- Last height gate of a cap feeder. Flat caps, 13 mm high and 20 across, pass beneath; anything taller is pushed sideways off a ledge.
- Datum: the foot of the chute's fence. x runs inward across the floor, y along it against the flow. The floor is banked 8°, down toward the fence.
- Ledge: 17 mm wide from the fence, open at its inner edge, and starting at y 80. Caps move toward lower y.
- Seat: a pad outside the fence, 10 x 40 mm, centred at x -5.8, y 128. Its top is parallel to the floor and 15 mm above it. Two M3 threads lie 20 mm apart along y.
- Fence: upright, with a window from y 103.5 to 152.5. At this height its running face is at x 2.1.
- Must come off to clear a jam.
- Shakes at 88 Hz. 200 a year.

The pad already sets the height, so a flat sheet laid on it gives 15 mm of headroom: 2 mm over a flat cap and 5 under one on edge. No bend or adjustment is needed.

The working edge starts at x 1.2, behind the fence's face, so caps meet no step. It slants inward by 17.8 mm over 74 mm, about 13°, to a rounded tip near x 19, y 78. That is past the ledge's 17 mm, so whatever is too tall is pushed right over the edge.

I cut it by laser from 1.5 mm stainless 304, 48 mm wide where it passes the window, with 1.5 mm radii at the corners. The tip overhangs the pad by about 35 mm; as a cantilever it rings near 1 kHz, far above 88 Hz. Two 3.4 mm holes take the screws.

CAD program (CadQuery, mm):

```python
"""Chute wiper. The last height gate: its slanting edge comes out of the fence, and pushes what is too tall off the ledge into the pan.

The origin is the middle of the pad's top, at the brief's x -5.8, y 128. Here x runs outward, opposite to the brief's x; y runs the same way.
"""

import math
import cadquery as cq

CLEARANCE = {3: 3.4, 4: 4.5, 8: 9, 10: 11}  # ISO 273 medium
SHEET_T = 2
THIN_T = 1.5
HEADROOM = 15  # under the wiper: a flat cap passes, one on its edge doesn't
CHUTE_BANK = 8
CHUTE_WIPER_Y, CHUTE_WIPER_TIP, CHUTE_WIPER_PAD, CHUTE_WIPER_PITCH = (104, 152), (19, 78, 10), (10, 40, 6), 20


def sin(angle):
    return math.sin(math.radians(angle))


def cos(angle):
    return math.cos(math.radians(angle))


CHUTE_PAD_X = (SHEET_T - (HEADROOM - CHUTE_WIPER_PAD[2]) * sin(CHUTE_BANK)) / cos(CHUTE_BANK) + CHUTE_WIPER_PAD[0] / 2

back, half = CHUTE_WIPER_PAD[0] / 2, (CHUTE_WIPER_Y[1] - CHUTE_WIPER_Y[0]) / 2
x, y = -CHUTE_PAD_X - CHUTE_WIPER_TIP[0], CHUTE_WIPER_TIP[1] - sum(CHUTE_WIPER_Y) / 2
heel = x + CHUTE_WIPER_TIP[2]

wiper = (
    cq.Workplane("XY")
    .polyline([(back, -half), (back, half), (-back - SHEET_T, half), (x, y), (heel, y), (heel + 2 * SHEET_T, -half)])
    .close()
    .extrude(THIN_T)
    .edges("|Z")
    .fillet(THIN_T)
    .faces(">Z")
    .workplane(origin=(0, 0, 0))
    .pushPoints([(0, -CHUTE_WIPER_PITCH / 2), (0, CHUTE_WIPER_PITCH / 2)])
    .hole(CLEARANCE[3])
)

result = wiper
```
